A toy radar turns at 15 rpm, driven from a 2 mm steel cross shaft at 417 rpm. The upright wheel on the radar's shaft has 28 teeth of module 0.5, and its axis stands 10.6 mm from the cross shaft. Measured along the cross shaft from the wheel's axis, the steel ends at 4 mm on one side and has a 2.05 mm knurl near that end; on the other side a gearbox wall stands at 8.8 mm and should limit the shaft's end play toward it. Beyond that wall a gear is pressed on the shaft, with its hub 0.15 mm from the wall's far face. The radar slips at 7 mN·m, so the teeth push along the shaft with about 1 N, either way. Each toy needs one such driver, 50,000 a year, running in grease for the toy's life.

The step from 417 to 15 rpm is 28:1, so one thread start on the 28-tooth wheel does it. The wheel's pitch radius is 7 mm. With a 7 mm pitch diameter on the worm, the centres need 10.5 mm, and 0.1 mm is left as play.

I turn it from free-cutting brass and cut the thread with a form tool in the same chucking, so thread and bore run true to each other. The lead is 1.57 mm, the outside diameter 8 mm and the threaded length 8 mm, centred on the wheel.

The 2 mm bore is pressed on the knurl, flush with the shaft's end. A hub, 4.6 mm across and 4.4 mm long, reaches toward the gearbox wall and stops 0.4 mm short of it. It stops the shaft toward the wall, with no separate washer. The other way the gear beyond the wall stops it after 0.15 mm, so the end play is 0.55 mm in all.

CAD program (FreeCAD, mm):

```python
"""Worm. One right-hand start; at z = 0 the groove faces +x."""

import math
import FreeCAD as App
import Part
from FreeCAD import Vector

MODULE = 0.5
PRESSURE_ANGLE = 20
WORM_D, WORM_L, WORM_HUB_D, WORM_HUB_L = 7, 8, 4.6, 4.4
SHAFT_D = 2


def tan(degrees):
    return math.tan(math.radians(degrees))


def bore(shape, d, z0, z1, lead=0.3):
    """Cuts a through hole with a lead-in at its upper end."""
    shape = shape.cut(Part.makeCylinder(d / 2, z1 - z0, Vector(0, 0, z0)))
    return shape.cut(Part.makeCone(d / 2, d / 2 + lead, lead, Vector(0, 0, z1 - lead)))


WORM_LEAD, WORM_TIP_R, WORM_ROOT_R = math.pi * MODULE, WORM_D / 2 + MODULE, WORM_D / 2 - 1.2 * MODULE
WORM_GROOVE = 0.42  # its width at the root

flank = (WORM_TIP_R + 0.1 - WORM_ROOT_R) * tan(PRESSURE_ANGLE) + WORM_GROOVE / 2
helix = Part.makeHelix(WORM_LEAD, WORM_LEAD, WORM_D / 2)
profile = Part.makePolygon([
    Vector(WORM_ROOT_R, 0, -WORM_GROOVE / 2),
    Vector(WORM_TIP_R + 0.1, 0, -flank),
    Vector(WORM_TIP_R + 0.1, 0, flank),
    Vector(WORM_ROOT_R, 0, WORM_GROOVE / 2),
    Vector(WORM_ROOT_R, 0, -WORM_GROOVE / 2),
])
groove = Part.Wire(helix).makePipeShell([profile], True, True)

worm = Part.makeCylinder(WORM_TIP_R, WORM_L, Vector(0, 0, -WORM_L / 2))
worm = worm.fuse(Part.makeCylinder(WORM_HUB_D / 2, WORM_HUB_L, Vector(0, 0, WORM_L / 2)))
# turns the cylinder's seam away from the ends of the groove's turns
worm = worm.rotated(Vector(0, 0, 0), Vector(0, 0, 1), 40)
for turn in range(-3, 3):
    worm = worm.cut(groove.translated(Vector(0, 0, turn * WORM_LEAD)))
worm = bore(worm, SHAFT_D, -WORM_L / 2 - 1, WORM_L / 2 + WORM_HUB_L, 0.2)

result = worm
Part.show(result)
```
